A formed cowl slides in under a robot arm from the front, so its sloping top has an open slot behind the arm's neck. This part shuts the slot.

Datum: the arm's axis, where it crosses the plane of the standoffs' ends; u runs uphill in that plane.
- Neck: 116 mm across, fixed.
- Slot: 124 mm wide, running uphill to the cowl's edge at u = 112. The cowl is 2.5 mm thick, and its outer face lies 2.8 mm above the plane.
- Two M4 standoffs at radius 76, 30° either side of uphill.
- The arm's housing turns 9 mm above the plane.
- It is fitted from uphill, with arm and cowl in place, and should look like part of the white cowl.
- Wiped with oil and disinfectant. Yearly need: 100.

The slot is flat here, so a flat plate does. It is laser cut from 2.5 mm 5052 sheet: on standoffs in the datum plane, that thickness brings its face within 0.3 mm of the cowl's. It is short enough to tumble, which rounds the edges before white paint.

The plate is 123 mm wide, leaving 0.5 mm on each side of the slot, and ends at u = 110.5, just inside the cowl's edge. Towards the arm it has a round recess of 62 mm radius, 4 mm clear of the neck. The recess is open downhill and the plate stops at u = 22, so it slides in past the neck without lifting the arm. Its two horns are 3.5 mm wide at their tips.

Two 4.5 mm holes take M4 button screws. Their heads end 4.7 mm above the plane, under the turning housing.

The part in build123d (millimetres):

```python
"""Cowl cover. It lies on the standoffs' plane, z = 0; x runs downhill, so that u is -x."""

import functools
import math
from types import SimpleNamespace
from build123d import *

SHOULDER = Vector(324, 0, 1008)  # where J1, the arm's first axis, meets its second
BASE_TILT = 30  # J1 leans toward the client
FIT = 0.04  # play of a pilot or of a bonded seat
BAND_T = 1.5  # seam bands
BOARD_T = 1.6
BEARING_W, SHIELD_T, END_FLOAT = 7, 2, 0.6
TUBE_BEARING_W, TUBE_LIP = 4, 1.5
CARRIER_T = 1.6
READER_DROP = 1
CHIP_T = 1
READ_GAP = 0.4
SHIM_T = 0.8
PILOT_WALL = 1.5
BRAKE_LEAD = 270
LARGE = SimpleNamespace(
    name="Large", od=122, wall=4, length=147, mid=63, gap=3, rim=118, slant=11, blend=4,
    branch=116, branch_len=80, band=14,
    cap_top=3.8, cap_taper=4, cap_round=4, rib_pitch=7.4, rib_gap=3.2, rib_depth=2, label=(42, 64),
    socket=104, socket_play=0.1, socket_m=4, socket_n=8, socket_screw=10, band_screw=5, pin=4, key=8, key_out=4,
    seat=16, sleeve=93.6, sleeve_flange=4, ring=12, gear_screw=20, out_screw=10, out_pin=10,
    gear=SimpleNamespace(size=25, od=115, flange=9, pcd=102, n=12, m=4, body=90, depth=27.5, out_z=21, length=55.5,
                         bore=29, shaft=35, out_d=76, out_pcd=57, in_d=42, in_pcd=35.5, in_depth=4.5, grams=(1428, 420, 200)),
    motor=SimpleNamespace(od=85, stack=23, length=34, gap_d=63, bore=52, rim=2.2, torque=2, amps=(12, 18), z=51, grams=(291, 170, 191)),
    bearing=(50, 65), bearing_z=81, shaft_bore=43, shaft_end=105.7, shaft_collar=54, shaft_seat=53.5, shaft_screw=("Cap", 3, 8),
    brake=SimpleNamespace(od=80, t=14, pcd=74, torque=3, screw=20, grams=(250, 45)),
    tube=(24.8, 22), tube_stock=25, tube_bearing=(25, 32), output_ring=(28, 40), reader=68,
    post_r=43.8, post_m=3, post_n=4, posts=(20, 12), studs=(8, 6), cap_screw=8, board=104, board_bore=26,
    notch=8, plug_notch=13, bus_in=36, bus_out=23, motor_mouth=35, plug=8, plug_z=4.5, pin_pitch=3.5, reader_mouth=(-46, 0),
    rated=140, peak=204, speed=150, harness=6, wire=2, bush=7.5)
SMALL = SimpleNamespace(
    name="Small", od=80, wall=3.5, length=108, mid=44.5, gap=4, rim=77, slant=13, blend=2.5,
    branch=76, branch_len=54, band=10,
    cap_top=3, cap_taper=1.5, cap_round=3, rib_pitch=5.5, rib_gap=2.4, rib_depth=1.5, label=(20, 34),
    socket=65, socket_play=0.06, socket_m=3, socket_n=8, socket_screw=8, band_screw=5, pin=3, key=6, key_out=3,
    seat=12, sleeve=57.6, sleeve_flange=3, ring=9, gear_screw=16, out_screw=8, out_pin=8,
    gear=SimpleNamespace(size=14, od=74, flange=7, pcd=64, n=8, m=3, body=54, depth=26, out_z=19, length=52.5,
                         bore=14, shaft=18, out_d=45, out_pcd=34, in_d=27, in_pcd=19.5, in_depth=5.5, grams=(483, 142, 68)),
    motor=SimpleNamespace(od=50, stack=8, length=16, gap_d=35, bore=27, rim=1.6, torque=0.24, amps=(2, 5), z=47, grams=(40, 43, 33)),
    bearing=(25, 37), bearing_z=60, shaft_bore=14, shaft_end=77.7, shaft_collar=30, shaft_seat=80.3, shaft_screw=("Low", 3, 40),
    brake=SimpleNamespace(od=47, t=9, pcd=42.5, torque=0.4, screw=14, grams=(65, 12)),
    tube=(12.7, 11.5), tube_stock=13.5, tube_bearing=(15, 21), output_ring=(16, 25), reader=42,
    post_r=26.3, post_m=2.5, post_n=3, posts=(18, 6), studs=(6, 5), cap_screw=6, board=68, board_bore=14.5,
    notch=5, plug_notch=5, bus_in=26, bus_out=12, motor_mouth=22.5, plug=2.5, plug_z=1.6, pin_pitch=4, reader_mouth=(-28, -10),
    rated=14, peak=36, speed=180, harness=4, wire=1.3, bush=5.5)
for s in (LARGE, SMALL):  # the stack along a joint's axis
    s.floor = s.seat + s.sleeve_flange
    s.out_face = s.seat - s.gear.out_z
    s.in_face = s.out_face - 1 + s.gear.length
    s.pin_out = s.out_pin - 1.5 * s.pin  # how far the dowels stand out of the gear
    s.spigot_end = -s.gap - s.band
    s.spigot, s.collar = s.socket - s.socket_play, s.socket + 4
    s.groove = s.branch - 2 * BAND_T
    s.sleeve_end = s.bearing_z + BEARING_W
    s.ring_bore = s.sleeve + 0.4
    s.sleeve_mouth = s.motor.od - 2 * s.motor.rim + 0.8
    s.shield_top = s.sleeve_end + SHIELD_T
    s.shield_rim = s.sleeve + 3
    s.ring_seat = s.shaft_end + SHIM_T
    s.carrier_d = s.shield_rim + 2 * PILOT_WALL
    s.carrier_z = s.shield_top + s.posts[0]
    s.carrier_top = s.carrier_z + CARRIER_T
    s.reader_z = s.carrier_z - READER_DROP
    s.track_z = s.reader_z - CHIP_T - READ_GAP
    s.hub_end = s.carrier_top + TUBE_BEARING_W
    s.tube_start, s.tube_end = s.spigot_end + TUBE_LIP, s.carrier_top - 1 - END_FLOAT
    s.tube_seat, s.tube_bore = s.tube[0] + FIT, s.tube[1]
    s.board_z = s.carrier_top + s.posts[1]
    s.post_top = s.board_z + BOARD_T + s.posts[1]
    s.cap_seat = s.post_top + s.cap_screw - 4
    s.lead_z = s.motor.z + (s.motor.stack + s.motor.length) / 2 - 2
    s.post_angle = 180 / s.post_n
    s.brake_mouth = s.board / 2 - s.notch - 2
    s.notches = {0: s.plug_notch, BRAKE_LEAD: s.notch}
COWL_T = 2.5
COWL_REAR = 192
COWL_DROP = 6.2
COWL_SCREW_R = 76
CLEAR = {2.5: 2.9, 3: 3.4, 4: 4.5, 5: 5.5, 6: 6.6, 8: 9, 10: 11}
Y = Vector(0, 1, 0)
Z = Vector(0, 0, 1)
SIDES = (-1, 1)


def sin(degrees):
    return math.sin(math.radians(degrees))


def cos(degrees):
    return math.cos(math.radians(degrees))


def polar(r, angle, z=0):
    return Vector(r * cos(angle), r * sin(angle), z)


def frame(origin, z_dir=Z, x_dir=None):
    return Location(Plane(origin=origin, z_dir=z_dir, x_dir=x_dir))


def outline(points, plane=Plane.XY):
    """A face through corners (u, v); a third number rounds that corner."""
    face = Face(Wire.make_polygon([p[:2] for p in points]))
    for p in points:
        if len(p) > 2 and p[2]:
            face = face.fillet_2d(p[2], [face.vertices().sort_by_distance((p[0], p[1], 0))[0]])
    return plane * (face if face.normal_at().Z > 0 else -face)


def half_section(points):
    """The (r, z) outline of a round piece."""
    return outline(points, Plane.XZ)


@functools.cache
def hole_shape(d, depth, tap, thread, sink, recess, *_):
    r = (tap or d) / 2
    mouth = [(recess[0] / 2, 0), (recess[0] / 2, recess[1]), (r, recess[1])] if recess else [(sink / 2, 0), (r, sink / 2 - r)] if sink else [(r, 0)]
    step = [(r, thread), (d / 2, thread)] if tap else []
    return Solid.revolve(half_section([(0, 0), *mouth, *step, (d / 2, depth), (0, depth + 0.3 * d)]), 360, Axis.Z)


def drill(bores):
    """Cuts a list of holes in the part that is being built."""
    for kind in dict.fromkeys(b[2:] for b in bores):
        with Locations(*[frame(b.at, b.along) for b in bores if b[2:] == kind]):
            add(hole_shape(*kind), mode=Mode.SUBTRACT)


def point(place, at):
    return (place * Pos(Vector(at))).position


J1_AXIS = Vector(sin(BASE_TILT), 0, cos(BASE_TILT))
J1 = frame(SHOULDER - J1_AXIS * LARGE.mid, J1_AXIS, -Y)
ARM_BASE = frame(J1.position, J1_AXIS, Y.cross(J1_AXIS))  # x runs down the slope
COWL_SCREWS, COVER_SCREWS = [[polar(COWL_SCREW_R, k * a) for a in angles for k in SIDES] for angles in ((60, 120), (150,))]
COWL_HOLE = LARGE.od + 2  # open to the rear, so that the cowl slides on under the finished arm
COVER_REAR = (COWL_REAR - point(ARM_BASE, Z * -COWL_DROP).X) / cos(BASE_TILT) + 2  # the cover of that slot


def cover_blank():
    with BuildSketch() as blank:
        with Locations((COVER_REAR, 0)):
            Rectangle(-COVER_REAR - 22, COWL_HOLE - 1, align=(Align.MIN, Align.CENTER))
        Circle(COWL_HOLE / 2, mode=Mode.SUBTRACT)
        with Locations(*COVER_SCREWS):
            Circle(CLEAR[4] / 2, mode=Mode.SUBTRACT)
    return blank.sketch


blank = cover_blank()
t = COWL_T
bores = ()

with BuildPart() as plate:
    extrude(blank, amount=t, dir=Z)
    drill(bores)

result = plate.part
```
